A hydraulic damper in a prosthetic shin rocks on this part as the knee bends, through about 8° in all, and loads it with up to 12.8 kN. The damper's eye is 15 mm wide and carries a plain bush of 10.05 mm bore. It sits in a 15.8 mm pocket in the middle of an aluminium frame. On each side a boss with a 10.00 mm bore runs out to a spot face 20 mm from the middle. The spot faces are 17 mm across, with corners of 1.5 mm radius. A rubber protector over the frame slopes in toward the front, and lets a 10 mm part reach 23.1 mm from the middle. The part must not turn in the aluminium or wander sideways. Water reaches it. Make 1,000 a year.

If the pin turned in the frame it would wear the aluminium. It is therefore ground to 10.02 mm, a press fit of 0.02 mm in both bosses, and the bush turns on it with 0.03 mm of play.

Taken as a beam resting on the middles of the bosses, it bends with 6.4 kN × 10.2 mm = 65 Nm, or about 660 MPa. Hardened 420 stainless bears that and gives the bush a hard, rust-resistant track. The pin is turned, hardened and ground.

Two grooves, 9.6 mm in diameter and 1.1 mm wide, take standard circlips as a guard against creep. They stand 41.2 mm apart, so each ring sits 0.6 mm off its spot face and its lugs clear the rounded corner. The pin is 46.2 mm long, with tapered ends that lead it into the bores.

The model, in CadQuery:

```python
"""Lower pivot pin."""

import cadquery as cq

PRESS = 0.02
FORK_W = 30
PIN_D = 10
CIRCLIP = (9.6, 1.1, 1)  # DIN 471-10: groove diameter, groove width, thickness
ACCESS_SPAN, CIRCLIP_LIFT = 40, 0.6  # between the lower pivot's spot faces; its circlips stand off them, so that their lugs clear the rounded corners
PIVOT_WIDTHS = (FORK_W, ACCESS_SPAN + 2 * CIRCLIP_LIFT)  # between the circlips of the upper and of the lower pin; both are pressed in, and the eyes turn on them


def pin_outline(width):
    end = [(PIN_D + PRESS, width / 2 + 1.9), (PIN_D - 0.4, width / 2 + 2.5)]
    return [*((d, -z) for d, z in end[::-1]), *end]


def pin_grooves(width):
    """A groove is its root diameter, and where it begins and ends."""
    return [(CIRCLIP[0], low, low + CIRCLIP[1]) for low in (width / 2, -width / 2 - CIRCLIP[1])]


def half_section(outline):
    """The closed wire between a turned outline and its axis."""
    points = [(0, outline[0][1]), *((d / 2, z) for d, z in outline), (0, outline[-1][1])]
    return cq.Workplane("XZ").polyline(points).close()


width = PIVOT_WIDTHS[1]

result = half_section(pin_outline(width)).revolve(360, (0, 0), (0, 1))
for root, low, high in pin_grooves(width):
    groove = cq.Workplane("XY", origin=(0, 0, low)).circle(PIN_D).circle(root / 2).extrude(high - low)
    result = result.cut(groove)
```
